Inside a 22-bit encoder, this part carries the code disc and is driven by the motor's shaft at up to 3000 rpm. Datum: front face of the front bearing, z toward the motor.

- Two bearings, 10 mm bore and 5 mm wide, with a 1.5 mm wave washer between their outer rings: z = 0 to -11.5. A 10 x 1 circlip retains them in front. The fixed boss round them ends at z = -11.5.
- Coupling disc: face at z = 2.5, slot 4.98 mm wide and 3 mm deep. No backlash is allowed.
- Glass code disc: 18 mm bore, 1 mm thick, front at z = -14. It must be adjusted to within 0.003 mm of centre before gluing. Light passes at 21 mm radius, 4 mm either way.
- Ferrite ring magnet behind it: 18 mm bore, 2 mm thick.
- Glass grows by 8.5 ppm/K, ferrite by 10.
- 20,000 a year.

The glued glass sets the material. Stainless 420 grows by 10.3 ppm/K, close to glass and ferrite; aluminium, at about 23, would strain the glue far more. It is also hard enough to grind.

The hub is turned from bar. The journal is then ground to 10.004 mm for a light press. The disc's seat is finish-turned last, with the ground journal held in a collet, so the disc runs square. A 9.8 mm nose lets the bearings slide on, and one groove takes the circlip. A second groove gives the wheel run-out at the rear shoulder.

A 0.5 mm collar holds the 26 mm flange clear of the fixed boss. The flange ends at 13 mm radius, well inside the light's path.

The pilot is 17.8 mm, leaving the disc 0.1 mm a side for centring by its tracks. At the front a 5 mm tenon, with ground flats, is 0.02 mm wider than the coupling's slot and so has no backlash.

CAD program (build123d, mm):

```python
"""Encoder hub."""

from build123d import *

LEAD_IN = 0.5
MOUTH = 0.3
SPINDLE_WAVE = (18.6, 15.4, 0.2, 3, 1.5, 2.4, 12)
SPINDLE_CIRCLIP = (9.6, 1.1, 1, 1.8, 3, 1.2)
COUPLING_D = 16
COUPLING_L = 8
COUPLING_FLOAT = 0.5
TENON_W = 5
TENON_L = 3
TENON_Z = -106.5
SPINDLE_BEARING = (10, 19, 5, 12.9)
SPINDLE_Z = -117.5
SPINDLE_PRESS = 0.004
SPINDLE_L = 2 * SPINDLE_BEARING[2] + SPINDLE_WAVE[4]
HUB_NOSE_D, HUB_COLLAR_D, HUB_COLLAR_L, HUB_FLANGE_D, HUB_FLANGE_T = 9.8, 12.5, 0.5, 26, 2
DISC_BORE = 18
DISC_T = 1
DISC_PLAY = 0.2  # room to centre the disc by its tracks, and for elastic glue under the ring magnet
COUNT_MAGNET_T = 2
DISC_Z = SPINDLE_Z - SPINDLE_L - HUB_COLLAR_L - HUB_FLANGE_T


def section(points):
    """A closed outline of (radius, z) or (radius, z, corner radius), to revolve."""
    with BuildSketch(Plane.XZ) as sketch:
        with BuildLine():
            Polyline([p[:2] for p in points], close=True)
        make_face()
        for r, z, radius in (p for p in points if len(p) > 2):
            fillet(sketch.vertices().sort_by_distance((r, z, 0))[0], radius)
    return sketch.sketch


def tenon_sides(z, turn=0):
    """What is milled away beside a tenon whose middle lies at z."""
    with BuildPart() as sides:
        with Locations(Location((0, 0, z), (0, 0, turn))):
            with GridLocations(0, TENON_W + COUPLING_D, 1, 2):
                Box(2 * COUPLING_D, COUPLING_D, TENON_L)
    return sides.part


COUPLING_Z = TENON_Z - COUPLING_FLOAT - COUPLING_L / 2
HUB_TENON_Z = COUPLING_Z - COUPLING_L / 2 - COUPLING_FLOAT - SPINDLE_Z
HUB_JOURNAL_D, HUB_PILOT_D, HUB_FLANGE_Z, HUB_DISC_Z = SPINDLE_BEARING[0] + SPINDLE_PRESS, DISC_BORE - DISC_PLAY, -SPINDLE_L - HUB_COLLAR_L, DISC_Z - SPINDLE_Z
HUB_TIP_Z, HUB_END_Z = HUB_TENON_Z + TENON_L, HUB_DISC_Z - DISC_T - COUNT_MAGNET_T
HUB_BACK = [(HUB_PILOT_D / 2 - MOUTH, HUB_END_Z), (HUB_PILOT_D / 2, HUB_END_Z + MOUTH), (HUB_PILOT_D / 2, HUB_DISC_Z), (HUB_FLANGE_D / 2, HUB_DISC_Z)]
HUB_GROOVES = [(SPINDLE_CIRCLIP[0], 0, SPINDLE_CIRCLIP[1]), (SPINDLE_CIRCLIP[0], -SPINDLE_L, SPINDLE_CIRCLIP[1] - SPINDLE_L)]


def hub_front(stock=0):
    """From the tenon to the flange; stock: what the lathe leaves a side for the grinder."""
    nose, journal = HUB_NOSE_D / 2, HUB_JOURNAL_D / 2 + stock
    return [(nose - LEAD_IN, HUB_TIP_Z), (nose, HUB_TIP_Z - LEAD_IN), (nose, HUB_TENON_Z + LEAD_IN), (journal, HUB_TENON_Z), (journal, -SPINDLE_L), (HUB_COLLAR_D / 2, -SPINDLE_L),
            (HUB_COLLAR_D / 2, HUB_FLANGE_Z), (HUB_FLANGE_D / 2 - MOUTH, HUB_FLANGE_Z), (HUB_FLANGE_D / 2, HUB_FLANGE_Z - MOUTH)]


with BuildPart() as hub:
    revolve(section([(0, HUB_TIP_Z), *hub_front(), *HUB_BACK[::-1], (0, HUB_END_Z)]), Axis.Z)
    for d, start, end in HUB_GROOVES:
        revolve(section([(d / 2, start), (HUB_COLLAR_D, start), (HUB_COLLAR_D, end), (d / 2, end)]), Axis.Z, mode=Mode.SUBTRACT)
    add(tenon_sides(HUB_TENON_Z + TENON_L / 2, 90), mode=Mode.SUBTRACT)

result = hub.part
```
